- Displaces the air that draws liquid into a pipette's tip. It must sweep 10 µL for each 0.8 mm of travel.
- Datum: its lower end at rest, z upward. From there it moves 21 mm down, and up to 2 mm up when dial and trim are at their upper limits.
- Seal: O-ring 4 × 1.5 mm in a groove 6.65 mm across, z 10.2 to 11.8. It must slide with little drag and never lose contact.
- Below the seal, a chamber 4.4 mm across or more; above it, a plastic guide with a bore of 4.2 mm or more, up to z 31.8.
- Plastic piston head: a blind hole of 4.02 mm, z 53.6 to 59, that must stay on for good.
- Damp air from below; greased; a million strokes.
- 50,000 a year.

The swept volume fixes the diameter: π/4 × 4² × 0.8 = 10.05 µL, so 4 mm. Any error in it goes straight into the dose, and any scratch wears the seal. The piston is therefore cut from 316 stainless wire, then ground centreless and polished. 316 stands the damp air.

A 0.4 mm chamfer brings the end down to 3.2 mm. In its groove the free ring's hole is 6.65 − 3 = 3.65 mm, so the end enters without cutting it.

The upper 5.4 mm is left unground at 4.1 mm, for a knurl, and is pressed 0.08 mm into the head. At the bottom of the travel this thicker end is still 0.8 mm above the guide. The 53.6 mm of ground length covers all that the seal touches, up to 32.8 mm from the lower end.

CAD program (build123d, mm):

```python
"""Piston. Ground, and chamfered to enter the seal; its top end is left unground and knurled for the head."""

from build123d import *

PISTON_D, PISTON_L, PISTON_END_D, PISTON_END_L = 4, 59, 4.1, 5.4


def outline(*corners, plane=Plane.XZ):
    """A sketch through corners (u, v), or (u, v, radius) where it is rounded."""
    with BuildSketch(plane) as sketch:
        Polygon(*[c[:2] for c in corners], align=None)
        for u, v, radius in (c for c in corners if len(c) > 2):
            fillet(sketch.vertices().sort_by_distance((u, v, 0))[0], radius)
    return sketch.sketch


r, end, ground = PISTON_D / 2, PISTON_END_D / 2, PISTON_L - PISTON_END_L
with BuildPart() as piston:
    revolve(outline((0, 0), (r - 0.4, 0), (r, 0.4), (r, ground), (end, ground), (end, PISTON_L - 0.4), (end - 0.4, PISTON_L), (0, PISTON_L)))

result = piston.part
```
